- Base of a slide that climbs a mast and carries a turning tool frame on its front.
- Datum: the frame's pivot, midway between two rails whose inner edges are 116 mm to each side.
- Runs on four rollers with M8 screws, axles 16 mm inside those edges. The rails may be out of true by 1.5 mm.
- Welded-in pieces: pivot hub, spigot 27.8 mm; index pin's boss, spigot 21.8 mm, 78 mm to the right; 10 mm stop pin, 95 mm to the left. A rope anchor stands on the back, 18 mm left and 62 mm up. A 3 mm doubler ring, 90 mm outside, is welded to the back round the hub and spreads its load.
- A friction ring, 136 mm outside, is glued to the front.
- At the top of travel, a sheave bolt's end comes to 111 mm above the pivot and 1.5 mm past the plate's rear face.
- Loads: 2.6 kN up or down on the index boss; 160 N m of forward tipping.
- Splashed; 300 a year.

Nearly everything on this slide is located by holes in one flat plate, so laser cutting does most of the jigging: hub, index boss and stop pin drop into 28, 22 and 10.2 mm holes and are then welded.

The plate is 3 mm S235, 250 × 268 mm. The roller axles stand 216 mm apart in height, so 160 N m of tipping puts about 740 N on each upper and lower pair. The left rollers have round 8.2 mm holes and guide the slide. The right ones have slots that allow 1.5 mm either way, so they are set against the rail as it was welded.

A notch 64 mm wide and 45 mm deep in the upper edge reaches down to 89 mm above the pivot. Without it the plate would strike the sheave's bolt at the top of travel. Corners are rounded to 6 mm, and the plate is painted after welding.

CAD program (CadQuery, mm):

```python
"""Slide plate, drawn flat as seen from the front: origin at the pivot, x to the right, y up the mast, its back on z = 0."""

import cadquery as cq

PLATE = 3
TUBE_W = 40
INNER_HALF = 156
INNER_CLEAR = INNER_HALF - TUBE_W
ROLLER_INSET, ROLLER_SET = 16, 1.5  # axle to the tube that it runs on; the right rollers are set this far either way in slots
SPACER_BORE = 8.2
SLIDE_W = 250
SLIDE_H = 268
SLIDE_ROLLER_Z = 108
SLIDE_NOTCH = (64, 45)
HUB_D = 30
INDEX_R = 78
STOP_R = 95
STOP_D = 10
PLUNGER_SPIGOT = 22


def roller_holes(plate, x, levels):
    """Round holes on the left, and slots on the right that take up the rails' welding error."""
    return (
        plate.pushPoints([(-x, z) for z in levels])
        .hole(SPACER_BORE)
        .pushPoints([(x, z) for z in levels])
        .slot2D(2 * ROLLER_SET + SPACER_BORE, SPACER_BORE)
        .cutThruAll()
    )


outline = (
    cq.Workplane("XY")
    .rect(SLIDE_W, SLIDE_H)
    .extrude(PLATE)
    .cut(
        cq.Workplane("XY")
        .center(0, SLIDE_H / 2)
        .rect(SLIDE_NOTCH[0], 2 * SLIDE_NOTCH[1])
        .extrude(PLATE)
    )
    .edges("|Z")
    .fillet(6)
)

plate = (
    outline.faces(">Z")
    .workplane(origin=(0, 0, 0))
    .pushPoints([(0, 0)])
    .hole(HUB_D - 2)
    .pushPoints([(INDEX_R, 0)])
    .hole(PLUNGER_SPIGOT)
    .pushPoints([(-STOP_R, 0)])
    .hole(STOP_D + 0.2)
)
plate = roller_holes(plate, INNER_CLEAR - ROLLER_INSET, (-SLIDE_ROLLER_Z, SLIDE_ROLLER_Z))

result = plate
```
